- Turns a scale's pointer from the movement of a small toothed rack.
- Datum: rear face of the front bearing plate, on the shaft's axis.
- Front bearing: 1.6 mm hole, 1.9 mm long, ahead of the datum.
- Rear bearing: 1.6 mm hole in 0.91 mm sheet, whose near face is 10 mm behind the datum.
- Rack: 0.76 mm thick, centred 4.74 mm behind the datum; module 0.3, 20° pressure angle, pitch line 3.3 mm from the axis. 20.7 mm of travel must give one turn.
- Pointer hub: 3.15 mm long, bore tapered 1:20, with its small end of 1.20 mm foremost, 12.8 mm ahead of the datum. It is pressed on with 100 N while the shaft's rear end is backed, and must come off again.
- Glass: 14.6 mm ahead.
- Shock at the teeth: about 5 N, estimated. Friction shows in the reading.
- Needed: 20,000 a year.

One turn for 20.7 mm at module 0.3 means 22 teeth, 7.2 mm over the tips. The shaft is free-cutting brass, turned from bar in one chucking so that journals, taper and gear blank run true, and then hobbed.

Both journals are 1.5 mm, small to keep the friction's lever short. Between them a 2.5 mm body, 9.7 mm long, leaves 0.3 mm of end play. It stays below the tooth roots, so the hob runs out freely. The gear is 2.5 mm wide, so the thin rack stays on it through all its play.

The front tapers 1:20 from 1.5 to 1.24 mm over 5.2 mm. Pressing with 100 N loads the stem behind the hub to 100/1.47 mm² = 68 MPa, which brass bears. The rear journal passes through its bearing and stands out 0.9 mm, where a support can back it.

The model, in CadQuery:

```python
"""Pinion shaft, along Z with the pointer's end up. The datum, the front bearing plate's rear face, is at z = PLATE_AT = -4.66."""

from math import acos, cos, pi, radians, sin, tan
import cadquery as cq

PIN_D = 1.5
END_PLAY = 0.15
CASE_T = 0.76
DIMPLE_H = 2
POINTER_T = 0.2
POINTER_AT = 5.3
CONE_H = 2.6
CONE_BORE = 1.2
MODULE, TEETH, PRESSURE, BACKLASH = 0.3, 22, 20, 0.03
PITCH_R, TOOTH_PITCH = MODULE * TEETH / 2, pi * MODULE
GEAR_W, HUB_D, REAR_JOURNAL_L = 2.5, 2.5, 2
STEM_TAPER, STEM_L, STEM_TIGHT = 1 / 20, 5.2, 0.01  # the pointer's hub is pressed on this taper at zero, and can be pulled off again
STEM_D = PIN_D - STEM_TAPER * STEM_L
PLATE_T = 1.9
PLATE_AT = -DIMPLE_H - CASE_T - PLATE_T
BRIDGE_H = 10
RACK_AT = -9.4


def tooth_gap():
    """One involute gap of the pinion, about the x axis."""
    a = radians(PRESSURE)
    base, root, tip = PITCH_R * cos(a), PITCH_R - 1.25 * MODULE, PITCH_R + 1.3 * MODULE
    start = (TOOTH_PITCH / 2 + BACKLASH) / (2 * PITCH_R) - tan(a) + a
    radii = [base + (tip - base) * (k / 5) ** 2 for k in range(6)]
    angles = [start + tan(acos(base / r)) - acos(base / r) for r in radii]
    flank = [(r * cos(t), r * sin(t)) for r, t in zip(radii, angles)]
    other = [(x, -y) for x, y in flank]
    foot = (root * cos(start), root * sin(start))
    return (
        cq.Workplane("XY", origin=(0, 0, GEAR_AT))
        .moveTo(foot[0], -foot[1])
        .lineTo(*other[0])
        .spline(other[1:], includeCurrent=True)
        .lineTo(*flank[-1])
        .spline(flank[-2::-1], includeCurrent=True)
        .lineTo(*foot)
        .close()
        .extrude(GEAR_W)
    )


HUB_FRONT, HUB_REAR = PLATE_AT - END_PLAY, PLATE_AT - BRIDGE_H + END_PLAY
GEAR_D, GEAR_AT = 2 * (PITCH_R + MODULE), RACK_AT - GEAR_W / 2
STEM_AT = POINTER_AT + POINTER_T + CONE_H - (PIN_D - CONE_BORE - STEM_TIGHT) / STEM_TAPER
SHAFT_REAR, STEM_LEAD = HUB_REAR - REAR_JOURNAL_L, (0.2, 0.1)
SHAFT_FRONT = STEM_AT + STEM_L + STEM_LEAD[0]

profile = [
    (0, SHAFT_REAR),
    (PIN_D / 2, SHAFT_REAR),
    (PIN_D / 2, HUB_REAR),
    (HUB_D / 2, HUB_REAR),
    (HUB_D / 2, GEAR_AT),
    (GEAR_D / 2, GEAR_AT),
    (GEAR_D / 2, GEAR_AT + GEAR_W),
    (HUB_D / 2, GEAR_AT + GEAR_W),
    (HUB_D / 2, HUB_FRONT),
    (PIN_D / 2, HUB_FRONT),
    (PIN_D / 2, STEM_AT),
    (STEM_D / 2, STEM_AT + STEM_L),
    (STEM_D / 2 - STEM_LEAD[1], SHAFT_FRONT),
    (0, SHAFT_FRONT),
]
shaft = cq.Workplane("XZ").polyline(profile).close().revolve(360, (0, 0), (0, 1))

gap = tooth_gap().val()
gaps = (
    cq.Workplane("XY")
    .polarArray(0, 180 / TEETH, 360, TEETH)
    .eachpoint(lambda loc: gap.moved(loc))
)

result = shaft.cut(gaps)
```
